This is the upper front cover of a driverless sweeper: face, brow and both upper corners in one smooth surface, 150 a year, without a steel mould.

x is from the middle, y rearward from the front axle, z from the ground. The lower cover ends at z = 850. The side doors begin at y = -472 and end at z = 1,302. Flanks, at x = ±580, begin at y = -122; the roof sheet, underside at z = 1,530, laps over the rear edge. Bracket pads stand at x = ±450 to ±500, z = 935 to 1,145. Keep behind y = -600.

It carries 20 mm cameras at x = 0, z = 1,277 and on both sides at y = -315, z = 1,440; an indicator on each corner at z = 1,040; and two sensor arms at x = -432, z = 1,312 and x = 438, z = 1,352, each on four M5 screws, 56 mm across and 64 mm up. Sun and rain all year.

A surface curved both ways, over a metre wide and 150 a year, points to vacuum forming over one cheap tool. I choose ASA because it keeps its toughness in sunlight, 4 mm thick, and paint it. That is the average wall after forming, and the sheet must start at 10 mm: the tool has about 2.3 m² of surface on a base of 0.96 m², so the sheet thins about 2.4 times, and most at the corners. A 4 mm sheet would end near 1.7 mm.

The tool has to let go toward the rear, so the sides have 1.1 degrees of draft and close in by 8 mm over the 440 mm depth. The upright corners have a 60 mm radius and the brow 310 mm, which also lets the sheet stretch more evenly. The face is crowned to 5,500 mm radius, as a flat sheet this size would look and feel slack.

After forming, both door openings are routed, 3 mm clear of the doors, and the lower edge is trimmed 3 mm above the lower cover. A jig guides the drill for three 20 mm camera holes, an 8 mm cable hole behind each indicator, and four 5.5 mm screw holes and a 16 mm cable hole for each sensor arm.

The model, in CadQuery:

```python
"""Upper nose."""

import math
import cadquery as cq

HALF = 580  # half of the width over the panels
SKIN = 2
SHELL = 4
GAP = 3
CREASE = 850
DOOR_TOP = 1305
ROOF = 1530
FACE = -565
NOSE_SEAM = -475
BROW_SEAM = -125
CORNER, BROW_R, CROWN_R, TRIM_R = 60, 310, 5500, 10
DRAFT_ANGLE = 1.1  # sides of the formed shells
DRAFT = math.tan(math.radians(DRAFT_ANGLE))
NOSE_EDGE_R = 70
STRIP_Z = 1040
STRIP_TURN = 33
NOSE_CAMERA_Z = 1277
BROW_CAMERA = (-315, 1440)
WING_ROOT = (-432, 1312)
POD_ROOT = (438, 1352)
POD_SCREWS = (56, 64)  # across and up
UP = (0, 0, 1)
CLEAR = {3: 3.4, 4: 4.5, 5: 5.5, 6: 6.6, 8: 9, 10: 11, 12: 13.5}  # ISO 273 medium


def polar(r, degrees):
    return r * math.cos(math.radians(degrees)), r * math.sin(math.radians(degrees))


def corners(dx, dy):
    return [(sx * dx / 2, sy * dy / 2) for sx in (1, -1) for sy in (1, -1)]


def outline(points):
    """A wire in the YZ plane through points (y, z) or (y, z, corner radius)."""
    face = cq.Face.makeFromWires(cq.Wire.makePolygon([cq.Vector(0, p[0], p[1]) for p in points], close=True))
    for y, z, *radius in points:
        if radius:
            corner = cq.Vector(0, y, z)
            vertex = min(face.Vertices(), key=lambda v: (v.Center() - corner).Length)
            face = face.fillet2D(radius[0], [vertex])
    return face.outerWire()


def nose_half(y):
    return HALF + SKIN + (y - BROW_SEAM) * DRAFT


def inset(points, wall):
    """An open profile moved to its right by wall; corner radii shrink with it."""
    ways = [(cq.Vector(*b[:2]) - cq.Vector(*a[:2])).normalized() for a, b in zip(points, points[1:])]
    shifts = [
        cq.Vector(a.y + b.y, -a.x - b.x) * (wall / (1 + a.dot(b)))
        for a, b in zip(ways[:1] + ways, ways + ways[-1:])
    ]
    return [(p[0] + s.x, p[1] + s.y, *(r - wall for r in p[2:])) for p, s in zip(points, shifts)]


UPPER_BASE = BROW_SEAM + 15
BROW_Z = ROOF + (FACE - BROW_SEAM) * DRAFT


def upper_nose_body(wall):
    """The side profile carried across the body from the plane y = UPPER_BASE, with drafted sides and round corners."""
    profile = [(0, CREASE - 160), (FACE, CREASE - 90, NOSE_EDGE_R), (FACE, BROW_Z, BROW_R), (0, ROOF - BROW_SEAM * DRAFT)]
    section = outline(inset(profile, wall))
    crown = cq.Vector(0, FACE + CROWN_R, 0)
    sections = [section.rotate(crown, crown + cq.Vector(*UP), turn) for turn in (-7, -3.5, 0, 3.5, 7)]
    base, tip = UPPER_BASE, 2 * FACE
    plan = [
        (nose_half(base) - wall, base),
        (nose_half(tip) - wall, tip),
        (wall - nose_half(tip), tip),
        (wall - nose_half(base), base),
    ]
    return (
        cq.Workplane(obj=cq.Solid.makeLoft(sections))
        .intersect(cq.Workplane("XY").polyline(plan).close().extrude(2 * ROOF))
        .faces("<X or >X")
        .edges("not >Y")
        .fillet(CORNER - wall)
    )


def on_face(x, z):
    """The place on the upper nose at x and z, its z axis pointing out."""
    tangent_z = BROW_Z - BROW_R * math.tan(math.pi / 4 - math.atan(DRAFT) / 2)
    lean = math.asin(max(z - tangent_z, 0) / BROW_R)
    r = CROWN_R - BROW_R * (1 - math.cos(lean))
    turn = math.asin(x / r)
    out = (math.sin(turn) * math.cos(lean), -math.cos(turn) * math.cos(lean), math.sin(lean))
    return cq.Plane((x, FACE + CROWN_R - r * math.cos(turn), z), (math.cos(turn), math.sin(turn), 0), out)


def on_corner(z):
    """The place on the upper nose's left corner, STRIP_TURN round from the front."""
    x = nose_half(NOSE_SEAM - 10) - CORNER
    y = FACE + CROWN_R - math.sqrt((CROWN_R - CORNER) ** 2 - x * x)
    out_x, out_y = polar(1, STRIP_TURN - 90)
    return cq.Plane((x + out_x * CORNER, y + out_y * CORNER, z), UP, (out_x, out_y, 0))


def on_side(y, z):
    """The place on the upper nose's left side at y and z."""
    return cq.Plane((nose_half(y), y, z), (DRAFT, 1, 0), (1, -DRAFT, 0))


def drill(place, d):
    """The cutter for a hole through a wall whose outer face lies at place."""
    return cq.Workplane(place).workplane(offset=-SHELL - 3).circle(d / 2).extrude(SHELL + 6)


nose = upper_nose_body(0).cut(upper_nose_body(SHELL))
nose = nose.intersect(
    cq.Workplane("XZ", origin=(0, BROW_SEAM, CREASE + GAP + ROOF / 2)).rect(3 * HALF, ROOF).extrude(-FACE)
)

# door openings
window = cq.Sketch().rect(HALF, DOOR_TOP).vertices().fillet(TRIM_R)
door = (
    cq.Workplane(cq.Plane((nose_half(NOSE_SEAM), NOSE_SEAM, 0), (-DRAFT, 1, 0), (1, DRAFT, 0)))
    .center(HALF / 2, DOOR_TOP / 2)
    .placeSketch(window)
    .extrude(CORNER, both=True)
)
nose = nose.cut(door).cut(door.mirror("YZ"))

# cameras
nose = nose.cut(drill(on_face(0, NOSE_CAMERA_Z), 20))
for hole in (drill(on_side(*BROW_CAMERA), 20), drill(on_corner(STRIP_Z), 8)):
    nose = nose.cut(hole).cut(hole.mirror("YZ"))

for x, z in (WING_ROOT, POD_ROOT):
    nose = nose.cut(drill(on_face(x, z - 12), 16))
    for dx, dz in corners(*POD_SCREWS):
        nose = nose.cut(drill(on_face(x + dx, z + dz), CLEAR[5]))

result = nose
```
